Background: a crawler's pneumatic tyres, size 9 × 3.50-4, are too stiff to lever over a one-piece rim, so the rim splits at the tyre's middle plane. This is the half on the crawler's side. 480 are needed a year.

Measured from the split plane towards the crawler:
- The other rim half lies against the split plane.
- Bead seat 101.6 mm diameter; the bead's outer side is at 31 mm and needs a flange.
- The wheel hub's face is at 4 mm. It has an 80 mm flange, a 31.94 mm spigot that passes through this half and into the other, and five M6 threads on a 62 mm circle. Bolts come from the outside, through both halves.
- The hub flange and the body behind it occupy the middle of the rim.
- A smaller wheel turns from 48 mm on.
- Wheel load 189 N, drive torque up to 22 N m, in sewage.

The tyre fixes the outside and the hub fixes the web, so the free choice is how to join them lightly. I turn a cup from 6061-T6: a 4 mm web at the split plane, then a drum with a 94 mm bore under the 101.6 mm bead seat. That leaves a 3.8 mm wall and 7 mm all round the 80 mm hub flange.

The bead flange is 121 mm across and 4 mm thick, with its outer edge, on the crawler's side, rounded by 2 mm to spare the tyre. The edge at 31 mm, which the tyre presses on, would chafe it if left sharp, so it is rounded too, by 1.5 mm; that leaves 0.5 mm of the flange's 4 mm straight. The outer half presses on the tyre in the same way, so I have asked its designer for the same 1.5 mm. The flange ends at 35 mm, 13 mm short of the small wheel.

The web is clamped between hub and outer rim half, so the bolts load it in compression. At 22 N m each of the five carries 22 / 0.031 / 5 = 142 N sideways, which the clamping friction takes. The tyre's air pushes the two halves apart, and only these bolts hold them: the tyre must be let down before any bolt is loosened. This half is out of sight behind the outer one, so I have asked that one's designer to engrave "LET TYRE DOWN BEFORE LOOSENING BOLTS" on the outer face of its flange, in letters 5 mm high. A 32 mm bore centres the part on the spigot, and the bolt holes can have ordinary clearance. Black anodising protects it.

CAD program (CadQuery, mm):

```python
"""Inner rim."""

import cadquery as cq

CLEARANCE = {2: 2.4, 2.5: 2.9, 3: 3.4, 4: 4.5, 5: 5.5, 6: 6.6}  # ISO 273, medium
LEAD_IN = 0.5
TYRE_X, EXTENDER_FACE = 147, 143
BEAD_R = 50.8
RIM_R = 60.5
RIM_W = 35

rim = (
    cq.Workplane("XZ")
    .moveTo(16 + LEAD_IN, 0)
    .lineTo(BEAD_R - LEAD_IN, 0)
    .lineTo(BEAD_R, LEAD_IN)
    .lineTo(BEAD_R, 31)
    .lineTo(RIM_R - 1.5, 31)
    .tangentArcPoint((RIM_R, 31 + 1.5), relative=False)
    .lineTo(RIM_R, RIM_W - 2)
    .tangentArcPoint((RIM_R - 2, RIM_W), relative=False)
    .lineTo(47 + 3, RIM_W)
    .tangentArcPoint((47, RIM_W - 3), relative=False)
    .lineTo(47, 4 + 2)
    .tangentArcPoint((47 - 2, 4), relative=False)
    .lineTo(16 + LEAD_IN, 4)
    .lineTo(16, 4 - LEAD_IN)
    .lineTo(16, LEAD_IN)
    .close()
    .revolve(360, (0, 0, 0), (0, 1, 0))
)

# Clearance holes under the seats of screws
screw_holes = (
    cq.Workplane("XY")
    .polarArray(31, 36, 360, 5)
    .circle(CLEARANCE[6] / 2)
    .extrude(TYRE_X - EXTENDER_FACE)
)

result = rim.cut(screw_holes)
```
